Fitters set a transformer's voltage by linking neighbouring screw terminals. Please design the link.

The two screws are 13 mm apart, with 3.5 mm threads and 6.8 mm heads. They are loosened but never taken out, and the link goes in from the front under their captive wire clamps, which are 7.6 mm wide. A wire may share the clamp.

Heights are from the terminals' top faces. Midway between the screws stands a plastic wall, 2.1 mm thick and 3.7 mm high. A barrier, 1.4 mm thick at most, rises from it to 6.8 mm. From 3.7 mm behind the screws' line backward, this barrier is far taller. Outside each screw another wall stands 5.4 mm from its axis.

It carries 0.5 A, and 10 A for a moment in a fault. Damp cabinet air must not spoil the contact. Four go with each transformer, so 160,000 a year.

The link must straddle the barrier and slip round screws that stay in place. That makes it a bridge with two open forks, stamped from 0.5 mm C260 brass, formed on a multi-slide and nickel-plated for the contact.

The strip is 6.6 mm wide, so it ends 3.3 mm behind the screws, short of the tall barrier. Its section of 3.3 mm2 carries the 10 A fault at 3 A/mm2.

The bridge is stepped. Low down it is 3.1 mm wide inside and clears the wall by 0.5 mm a side. Above, it narrows to 1.6 mm inside, which just passes the barrier. At least 1 mm remains to the screw heads, and 0.65 mm between each leg and the wider clamp. Its underside is 7.75 mm up, nearly 1 mm over the barrier.

Each fork is 4 mm wide for the 3.5 mm thread and flares to 5.2 mm at its mouth, so it finds the screw. The feet end 4 mm beyond the screws, clear of the outer walls.

The part in FreeCAD (millimetres):

```python
"""Jumper."""

import math

import FreeCAD as App
import Part
from FreeCAD import Vector

PITCH = 13
JUMPER_T, JUMPER_W, JUMPER_L, JUMPER_BEND = 0.5, 6.6, 21, 0.4
JUMPER_H, JUMPER_TOP, JUMPER_LEGS, JUMPER_KNEE = 8, 2.1, 3.6, 4.3
FORK_W, FORK_R, FORK_LEAD = 4, 1.8, 0.6  # flared forks slide under the loosened clamps


def outline(corners):
    """A face through corners (u, v) or (u, v, radius)."""
    points = [Vector(c[0], c[1], 0) for c in corners]
    bends = []
    for i, corner in enumerate(corners):
        point = points[i]
        if len(corner) == 2:
            bends.append([point])
            continue
        radius = corner[2]
        back = (points[i - 1] - point).normalize()
        ahead = (points[(i + 1) % len(points)] - point).normalize()
        half = (math.pi - back.getAngle(ahead)) / 2
        start = point + back * (radius * math.tan(half))
        end = point + ahead * (radius * math.tan(half))
        middle = point + (back + ahead).normalize() * (radius / math.cos(half) - radius)
        bends.append([start, middle, end])
    edges = []
    for i, bend in enumerate(bends):
        edges.append(Part.LineSegment(bends[i - 1][-1], bend[0]).toShape())
        if len(bend) == 3:
            edges.append(Part.Arc(*bend).toShape())
    return Part.Face(Part.Wire(edges))


def strip(path, thickness, radius):
    """The section of a bent strip whose middle runs along the path."""
    points = [Vector(u, v, 0) for u, v in path]
    normals = []
    for p, q in zip(points, points[1:]):
        along = (q - p).normalize()
        normals.append(Vector(-along.y, along.x, 0))
    sides = []
    for offset in (thickness / 2, -thickness / 2):
        side = []
        for p, n, m in zip(points, normals[:1] + normals, normals + normals[-1:]):
            corner = p + (n + m) * (offset / (1 + n.dot(m)))
            turn = n.x * m.y - n.y * m.x
            if turn == 0:  # an end of the strip
                side.append((corner.x, corner.y))
            else:
                bend = radius + thickness / 2 - math.copysign(1, turn) * offset
                side.append((corner.x, corner.y, bend))
        sides.append(side)
    return outline(sides[0] + sides[1][::-1])


def both_ways(path):
    """A path that starts on the middle line, with its mirror image."""
    return [(-u, v) for u, v in path[:0:-1]] + path[1:]


def jumper_path():
    """The middle of the jumper's strip in y and z, from the top of the bridge to one end."""
    top, leg, foot = JUMPER_TOP / 2, JUMPER_LEGS / 2, JUMPER_T / 2
    return [(0, JUMPER_H), (top, JUMPER_H), (top, JUMPER_KNEE + leg - top), (leg, JUMPER_KNEE), (leg, foot), (JUMPER_L / 2, foot)]


def fork_corners():
    """The notch of a fork, from its screw's axis."""
    edge = [(-JUMPER_W / 2 - FORK_LEAD, FORK_W / 2 + 2 * FORK_LEAD), (FORK_LEAD - JUMPER_W / 2, FORK_W / 2), (FORK_W / 2, FORK_W / 2, FORK_R)]
    return [(x, -y, *r) for x, y, *r in edge] + edge[::-1]


section = strip(both_ways(jumper_path()), JUMPER_T, JUMPER_BEND)
# x and y of the section become y and z
section.Placement = App.Placement(Vector(-JUMPER_W / 2, 0, 0), App.Rotation(Vector(1, 1, 1), 120))
jumper = section.extrude(Vector(JUMPER_W, 0, 0))

notch = outline(fork_corners()).extrude(Vector(0, 0, JUMPER_T))
for y in (-PITCH / 2, PITCH / 2):
    jumper = jumper.cut(notch.translated(Vector(0, y, 0)))

result = jumper
Part.show(result)
```
